An air cylinder's rod pulls an aluminium crossbar whose load sits 86 mm to one side, so the bar tries to tilt on the rod's end. This part goes between the two.

**Interfaces, measured from the rod's shoulder:**
- ahead of it, the rod is 20 mm in diameter, with at least 21 mm always bare;
- behind it, an M16 × 1.5 stud passes through the part and the bar;
- the bar's front face lies 11 mm behind the shoulder, and its hole is 16.5 mm;
- a nut behind the bar clamps the stack.

**Load:** 990 N of pull at worst, so 85 Nm of tilt. Assume nothing else shares it.

**Surroundings:** indoor, damp at times, no contact with food.

**Number needed:** 300 a year.

The shoulder alone is a ring only 20 mm across. Bearing straight on the bar, it would press with 85,000 / 421 mm³ = 200 MPa at its edge, too near the yield of aluminium. A 32 mm face has 2,990 mm³ and brings that down to 28 MPa.

The part is turned from C45 bar, because the rod's shoulder still bears on its small inner ring. Zinc plating, 8 µm thick, keeps off rust.

An 11 mm length with a 16.5 mm bore fills the space between shoulder and bar. Ahead of that, a socket 20.05 mm in diameter and 8 mm deep slips over the rod. It centres the collar and lets the rod's full diameter help against tilt. Plating leaves about 0.03 mm of clearance there. A 0.5 mm chamfer at the socket's mouth leads it on, and the outer front edge has a 1 mm chamfer.

CAD program (CadQuery, mm):

```python
"""Drive collar."""

import cadquery as cq

CLEAR = {3: 3.4, 4: 4.5, 5: 5.5, 6: 6.6, 8: 9, 16: 16.5}
MIDDLE_X = 455
DRIVE_STROKE = 220
DRIVE_ROD, DRIVE_SHOULDER = 20, MIDDLE_X + 25 + DRIVE_STROKE  # the rod's shoulder stands 25 out when it is in
COLLAR_D, COLLAR_SOCKET = 32, 8
YOKE_X = 711


def turn(*outline):
    """Revolves an outline of (diameter, z) about Z."""
    return (
        cq.Workplane("XZ")
        .polyline([(d / 2, z) for d, z in outline])
        .close()
        .revolve(360, (0, 0, 0), (0, 1, 0))
    )


length, socket = YOKE_X - DRIVE_SHOULDER, DRIVE_ROD + 0.05
result = turn(
    (CLEAR[16], 0),
    (socket, 0),
    (socket, 0.5 - COLLAR_SOCKET),
    (socket + 1, -COLLAR_SOCKET),
    (COLLAR_D - 2, -COLLAR_SOCKET),
    (COLLAR_D, 1 - COLLAR_SOCKET),
    (COLLAR_D, length),
    (CLEAR[16], length),
)
```
